A drone's flight controller senses motion, so it must be kept from the frame's vibration. It is taped to this part, which floats on rubber.
- Datum: the middle of the four dampers.
- The dampers are silicone balls 9 mm in diameter, at (±23, ±13) mm. Each has a neck for a 4 mm hole in a 1.5 mm panel, and its lip stands above the panel, 5.2 mm in diameter.
- The controller weighs 34 g and measures 36 mm in x and 50 mm in y. Its tape covers 32 x 46 mm, centred.
- It holds live boards, so the surface that it is taped to must insulate.
- 150 a year.

The dampers' necks fix the thickness at 1.5 mm. Phenolic laminate of that gauge is flat and stiff enough for 34 g, and insulates.

The plate is 56 x 46 mm. Its length in y matches the tape, so the adhesive is backed right to its ends, while the controller overhangs by 2 mm at each end. In x it runs past the dampers and leaves 3 mm of laminate outside each 4 mm hole, so that a ball can be pulled through without breaking the edge.

The dampers' lips begin 2.4 mm beyond the controller's sides, so the case does not touch them.

There is a 16 mm opening in the middle, and the corners have a 5 mm radius. All of it is a flat profile, routed from sheet in one set-up with no special tool.

The part in FreeCAD (millimetres):

```python
"""Controller carrier."""

import FreeCAD as App
import Part
from FreeCAD import Vector

DAMPER_X = 23
DAMPER_Y = 13
DAMPER_NECK = 4
CARRIER_SIZE = (56, 46, 1.5)


def square(x, y):
    return [(a, b) for a in (-x, x) for b in (-y, y)]


holes = {DAMPER_NECK: square(DAMPER_X, DAMPER_Y)}
length, width, thickness = CARRIER_SIZE

plate = Part.makeBox(length, width, thickness, Vector(-length / 2, -width / 2, 0))
corners = [e for e in plate.Edges if e.BoundBox.ZLength > thickness / 2]
plate = plate.makeFillet(5, corners)

openings = [Part.makeCylinder(8, thickness)]
for d, places in holes.items():
    for x, y in places:
        openings.append(Part.makeCylinder(d / 2, thickness, Vector(x, y, 0)))

result = plate.cut(openings)
Part.show(result)
```
